Design the earthed body of an indoor busway switch plug, 3,000 a year, which carries every piece and passes 261 N (200 N stick pull, 61 N weight) to two duct flanges behind. From the cover's front centre, in mm (x right, y back, z up), end walls lie at x ±136 with 5 mm pegs at y/z 130/±70, the cover's lip leaves 277 x 167, and the back is at y 155. The floor takes mechanism screws M5 at x/y −98/48, −48/40, −48/118, 6/108 and, like the roof, 0/55; conduit enters at 103/112, 1 inch above, 1/2 inch below; the back takes, at x/z, 4.2 mm base screws at −50/±50 and 72/±50, three live fingers' shrouds, 22 x 100, at −90/0, 3 mm rivets at −90±6/±70, a 23 x 6 hook passage at 20.5/−72 and an M4 earth stud with 15 mm lug at 108/−50.

Many fixings must stand in true position, and conduit must enter at two places. The body is 1.5 mm DC01 steel, turret-punched, folded and powder-coated: 3,000 a year repays a drawing tool slowly, and the punch press also forms knockouts and pegs.

Roof, back and floor are one U. Flanges 22 mm high, folded at its ends, give the end walls a face for spot welds, and their 5.4 mm holes take the locating pegs. They stop 1.5 mm short of the back's bend, which leaves a relief at each corner.

One 24 x 102 mm window takes all three shrouds. Separate windows with the same 1 mm clearance would leave 6 mm strips of earthed steel between live poles.

The knockouts, 34.9 mm above and 22.2 mm below, are sheared through and hang on a 4 mm tie. Two pegs 0.9 mm high keep the earth lug from turning. Its seat is masked from the powder, so that it lies on bare steel.

The model, in build123d:

```python
"""Box."""

from math import cos, degrees, radians, sin
from build123d import *

T = 1.5                                     # sheet, and its inside bend radius
BEND = 2 * T                                # outside bend radius
WIDTH, HEIGHT, DEPTH = 280, 170, 155
LIP_GAP = 1
FRONT = T + LIP_GAP                         # the box's front edge
WALL_X, WALL_Z = WIDTH / 2 - FRONT, HEIGHT / 2 - FRONT
INSIDE_X = WALL_X - T
INSIDE_Z = WALL_Z - T
WELD_LAP = 22
PEG_D, PEG_Y, PEG_Z, SHEAR = 5, 130, 70, 0.6
KNOCKOUT_X, KNOCKOUT_Y, KNOCKOUT_H, KNOCKOUT_TIE = 103, 112, 1.2, 4
KNOCKOUTS = {1: 34.9, -1: 22.2}             # for 1 inch conduit on top; for 1/2 inch below
M4_CLEAR = 4.5
M5_CLEAR = 5.5
PLAY, FLOAT = 0.2, 0.6                      # of a pin in a cut hole; between bent or welded pieces
HOUSING_T = 3
HOUSING_SCREWS = [(-98, 48), (-48, 40), (-48, 118), (6, 108)]
FLOOR = HOUSING_T - INSIDE_Z
LEVER_T, LEVER_Z = 4, FLOOR + 4             # the duct hook's thickness, and the height of its underside
BAIL_Y = 55
DUCT_HOOK_AT = (6.5, 132)
DUCT_SLOT, DUCT_SLOT_AT = (23, 6), (DUCT_HOOK_AT[0] + 14, LEVER_Z + LEVER_T / 2)
PITCH = 36                                  # of the duct's bars
FINGER_X = -90
SHROUD = (22, 28)
LUG = (12, 15, 18.5)
LUG_TANG = (-7, 10)
LUG_SCREW_X = LUG_TANG[1] + LUG[0] / 2
BASE_SCREWS = [(x, y) for x in (-50, 72) for y in (-50, 50)]
GROUND_RIVET = 3
GROUND_PITCH = 12
GROUND_Z = 70
EARTH_AT, EARTH_PEG_H = (108, -50), 0.9
EARTH_PEGS = [(EARTH_AT[0] + side * (LUG[1] + PEG_D + FLOAT) / 2, EARTH_AT[1] + LUG_SCREW_X + 2) for side in (1, -1)]
HIGH = (Align.CENTER, Align.CENTER, Align.MAX)


def strip(points, t=T, radii=None):
    """Section of a bent strip about its centre line; inside radii are one thickness unless given."""
    with BuildSketch() as section:
        with BuildLine():
            FilletPolyline(points, radius=[r + t / 2 for r in radii or [t] * (len(points) - 2)])
        trace(line_width=t)
    return section.sketch


def both_sides(half):
    """A centre line that is symmetric about its second axis."""
    return [(-u, v) for u, v in reversed(half)] + half


def polar(r, angle):
    return r * cos(radians(angle)), r * sin(radians(angle))


def sector(r, start, end, inner=0):
    """A slice of a disc or ring."""
    with BuildSketch() as piece:
        with BuildLine():
            CenterArc((0, 0), r, start, end - start)
            Line(polar(r, start), polar(inner, start))
            Line(polar(r, end), polar(inner, end))
            if inner:
                CenterArc((0, 0), inner, start, end - start)
        make_face()
    return piece.sketch


def half_shear(face, d, t=T, h=SHEAR):
    """A disc pushed part of the way into the sheet, from a plane on its surface."""
    with Locations(face):
        Cylinder(d / 2, t + h, align=HIGH)
        Cylinder(d / 2, h, align=HIGH, mode=Mode.SUBTRACT)


def knockout(face, d):
    """A disc that is sheared through all round, and hangs on one tie."""
    tie = degrees(KNOCKOUT_TIE / d)
    half_shear(face, d, h=KNOCKOUT_H)
    extrude(face * sector(d / 2, tie, 360 - tie, d / 2 - 0.1), amount=T + KNOCKOUT_H, dir=-face.z_dir, mode=Mode.SUBTRACT)


def behind(y):
    """The plane parallel to the cover at a depth y; it faces forward."""
    return Plane.XZ.offset(-y)


x, y, z = INSIDE_X - T / 2, DEPTH - T / 2, WALL_Z - T / 2
with BuildPart() as box:
    with BuildSketch(Plane.YZ):
        add(strip([(FRONT, z), (y, z), (y, -z), (FRONT, -z)]))
    extrude(amount=INSIDE_X - BEND, both=True)
    with BuildSketch(behind(FRONT)):    # flanges for the end walls
        for side in (1, -1):
            add(strip(both_sides([(x, side * z), (x, side * (WALL_Z - WELD_LAP))])))
    extrude(amount=-(DEPTH - FRONT - BEND - T))
    with BuildSketch(behind(DEPTH)):    # the back reaches the end walls
        Rectangle(2 * INSIDE_X, 2 * (WALL_Z - BEND - T))
    extrude(amount=T)
    with BuildSketch(behind(DEPTH)):
        with Locations((FINGER_X, 0)):
            Rectangle(SHROUD[0] + 2, 2 * PITCH + SHROUD[1] + 2)
        with Locations(BASE_SCREWS):
            Circle(M4_CLEAR / 2)
        with Locations((FINGER_X, 0)), GridLocations(GROUND_PITCH, 2 * GROUND_Z, 2, 2):
            Circle(GROUND_RIVET / 2 + PLAY)
        with Locations(EARTH_AT):
            Circle(4 / 2)               # clinch stud M4
        with Locations(DUCT_SLOT_AT):
            Rectangle(*DUCT_SLOT)
    extrude(amount=T, mode=Mode.SUBTRACT)
    with Locations((0, BAIL_Y, 0)):
        Hole(M5_CLEAR / 2)
    with Locations([(*at, -INSIDE_Z) for at in HOUSING_SCREWS]):
        Hole(M5_CLEAR / 2, T)
    with BuildSketch(Plane.YZ), Locations((PEG_Y, PEG_Z), (PEG_Y, -PEG_Z)):
        Circle(PEG_D / 2 + PLAY)
    extrude(amount=WALL_X, both=True, mode=Mode.SUBTRACT)
    for side, d in KNOCKOUTS.items():
        knockout(Plane((KNOCKOUT_X, KNOCKOUT_Y, side * WALL_Z), z_dir=(0, 0, side)), d)
    for u, v in EARTH_PEGS:             # keep the earth lug from turning
        half_shear(Plane((u, DEPTH, v), z_dir=(0, 1, 0)), PEG_D, h=EARTH_PEG_H)

result = box.part
```
